A servo motor's optical encoder needs a body that holds its bearings, lamp and circuit board in line, near 100 °C, inside a cover with 70 mm of free width; the yearly need is 50,000. From the body's front face on the axis, two bearings 21 across and 5 wide start at 2.2 mm with 1.2 mm between them, their outer rings bonded and spread by an 18 N spring; a glass disc 34 across turns between 15 and 16 mm, and a board 44 across lies at 18 mm on two M2 screws, 19.5 mm either side of the axis. Two more M2 screws at the same places fix a thin spring plate to the front, and a lamp 4.7 across, with a 5.4 mm flange at 7.5 mm, shines rearward at 15 mm radius, 225° round, its wires leaving at the side.

I die-cast it in A380, because the pockets, posts and lamp recess would take long to mill. The bearing seat and the rear rim are then turned in one clamping, so the board lies square to the axis on which the disc turns.

The body is 44 mm across, like the board, and 18 mm high. The bearing bore is 21.024 mm, which leaves 0.012 mm a side for the retaining compound, and a lip at 2.2 mm stops the first ring. Above the bearings the disc has 0.6 mm of room at the two posts and nearly 3 mm elsewhere.

Two posts carry the board behind and the spring plate in front, with blind M2 threads from both ends. In front they stand 1 mm proud of the cast floor, so only their pads touch the plate. The pads run 0.5 mm further back, into the body: ended at the floor, each would overhang its rounded outer edge by 0.5 mm, over a gap of up to 0.25 mm that the die can't form. Pockets round the bearing hub save metal, and ribs run from the hub to the posts and to the lamp.

The lamp enters from the front into a 4.8 mm hole and seats at 7.5 mm. A channel 3.6 mm wide takes its wires out to the side.

CAD program (CadQuery, mm):

```python
"""Encoder body."""

import math
import cadquery as cq


def polar(r, angle):
    return r * math.cos(math.radians(angle)), r * math.sin(math.radians(angle))


def pattern(r, first, count):
    return [polar(r, first + 360 / count * k) for k in range(count)]


STOCK = 0.5  # left on faces that are machined
DRAFT_IN = 3
CAST_R = 0.6  # floors of pockets
PITCH = {2: 0.4, 2.5: 0.45, 3: 0.5, 4: 0.7, 6: 1}
ENCODER_BEARING = (12, 21, 5)  # 6801
BOND = 0.012  # a side, for retaining compound on bearing rings
WAVE_GAP = 1.2
ENCODER_R, ENCODER_H = 22, 18
ENCODER_FLOOR, ENCODER_SEAT = 1, 2.2
SPACER_SEAT = ENCODER_SEAT + ENCODER_BEARING[2]
ENCODER_DECK = SPACER_SEAT + WAVE_GAP + ENCODER_BEARING[2]
POSTS, POST_THREAD, POST_DRILLED = pattern(19.5, 0, 2), 5.5, 6.8
TRACK_R, LAMP_ANGLE, LAMP_SEAT, LAMP_HOLE_D = 15, 225, 7.5, 4.8
LAMP_CHANNEL_W, LAMP_CHANNEL_H = 3.6, 3
LAMP_AT = polar(TRACK_R, LAMP_ANGLE)
DISC_R = 17
DISC_ROOM = 0.6
ENCODER_BORE_R = ENCODER_BEARING[1] / 2 + BOND
ENCODER_BORE = [(DISC_R + DISC_ROOM, ENCODER_H), (DISC_R + DISC_ROOM, ENCODER_DECK, 0.2), (ENCODER_BORE_R + 0.4, ENCODER_DECK), (ENCODER_BORE_R, ENCODER_DECK - 0.6),
                (ENCODER_BORE_R, ENCODER_SEAT, 0.2), (8, ENCODER_SEAT)]


def turned(points):
    """Half a section through the axis, by (x, z) or (x, z, corner radius), revolved."""
    sketch = cq.Sketch().polygon([p[:2] for p in points + points[:1]])
    for x, y, *radius in points:
        if radius:
            corner = cq.selectors.NearestToPointSelector((x, y, 0))
            sketch = sketch.reset().vertices(corner).fillet(radius[0])
    return cq.Workplane("XZ").placeSketch(sketch.reset()).revolve(360, (0, 0, 0), (0, 1, 0))


def tapped(d, thread, drilled, z=0, way=1):
    """A blind tapped hole on the axis, with the drill's point."""
    r = (d - PITCH[d]) / 2
    return turned([(a, z + way * b) for a, b in [(0, 0), (d / 2, 0), (d / 2, thread), (r, thread), (r, drilled), (0, drilled + 0.6 * r)]])


def pockets(inner, outer, ribs, corner, bosses=()):
    """The pockets between a hub and a rim; ribs are (angle, width), bosses (place, radius)."""
    sketch = cq.Sketch().circle(outer).circle(inner, mode="s")
    for angle, width in ribs:
        sketch = sketch.push([polar((outer + 1) / 2, angle)]).rect(outer + 1, width, angle, mode="s")
    for place, r in bosses:
        sketch = sketch.push([place]).circle(r, mode="s")
    return sketch.reset().vertices().fillet(corner).reset()


def drafted(sketch, z, height, angle):
    """A level sketch extruded up (or down, by a negative height), narrowing by the draft angle as it goes."""
    return cq.Workplane("XY", origin=(0, 0, z)).placeSketch(sketch).extrude(height, taper=angle)


def lamp_room():
    """The lamp's pocket in the front of the encoder's body, and the channel that takes its wires out to the side."""
    pocket = cq.Solid.makeCone(3.25, 2.9, LAMP_SEAT - ENCODER_FLOOR, cq.Vector(*LAMP_AT, ENCODER_FLOOR))
    outline = cq.Sketch().rect(10, LAMP_CHANNEL_W).vertices().fillet(0.5).reset()
    channel = (
        drafted(outline, ENCODER_FLOOR, LAMP_CHANNEL_H, DRAFT_IN + 3)
        .translate((TRACK_R + 5, 0, 0))
        .rotate((0, 0, 0), (0, 0, 1), LAMP_ANGLE)
    )
    return channel.union(pocket)


def encoder_casting():
    """The encoder's body as it leaves the die, which parts at the rim."""
    rim, deck, floor = ENCODER_H + STOCK, ENCODER_DECK + STOCK, ENCODER_FLOOR
    bore = ENCODER_BEARING[1] / 2 - 0.25
    body = turned([(0, floor), (ENCODER_R - 0.45, floor, 0.6), (ENCODER_R, rim), (0, rim)])
    # The posts' front pads run on into the body, past the floor's rounded edge
    for x, y in POSTS:
        body = body.union(cq.Solid.makeCone(1.8, 2, floor + 0.5 + STOCK, cq.Vector(x, y, -STOCK)))
    # Room for the disc, between the two posts
    room = (
        cq.Sketch()
        .circle(ENCODER_R - 1.8)
        .push([(x + math.copysign(2, x), y) for x, y in POSTS])
        .slot(4.8, 3.8, mode="s")
        .reset()
        .vertices(">X or <X")
        .fillet(0.7)
        .reset()
    )
    body = body.cut(drafted(room, rim, deck - rim, DRAFT_IN + 1.5))
    # Pockets round the bearing hub, with ribs to the posts and to the lamp
    ribs = [(0, 1.6), (180, 1.6), (LAMP_ANGLE, 8.4), (90, 1.6), (300, 1.6)]
    hollows = pockets(12.6, 19.6, ribs, 1.3, [(post, 2.6) for post in POSTS])
    body = body.cut(drafted(hollows, deck, 3.2 - deck, DRAFT_IN).faces("<Z").edges().fillet(CAST_R))
    body = body.cut(turned([(0, floor), (8.8, floor), (9, ENCODER_SEAT + STOCK), (bore - 0.55, ENCODER_SEAT + STOCK, 0.5), (bore, deck), (0, deck)]))
    return body.cut(lamp_room())


part = (
    encoder_casting()
    .cut(turned([(30, ENCODER_H + 1), (30, ENCODER_H), *ENCODER_BORE, (8, ENCODER_H + 1)]))
    .cut(cq.Workplane("XY").circle(30).extrude(-1))
)
for z, way in ((0, 1), (ENCODER_H, -1)):
    hole = tapped(2, POST_THREAD, POST_DRILLED, z, way)
    for x, y in POSTS:
        part = part.cut(hole.translate((x, y, 0)))
part = part.cut(cq.Workplane("XY").center(*LAMP_AT).circle(LAMP_HOLE_D / 2).extrude(ENCODER_H - 2))

result = part
```
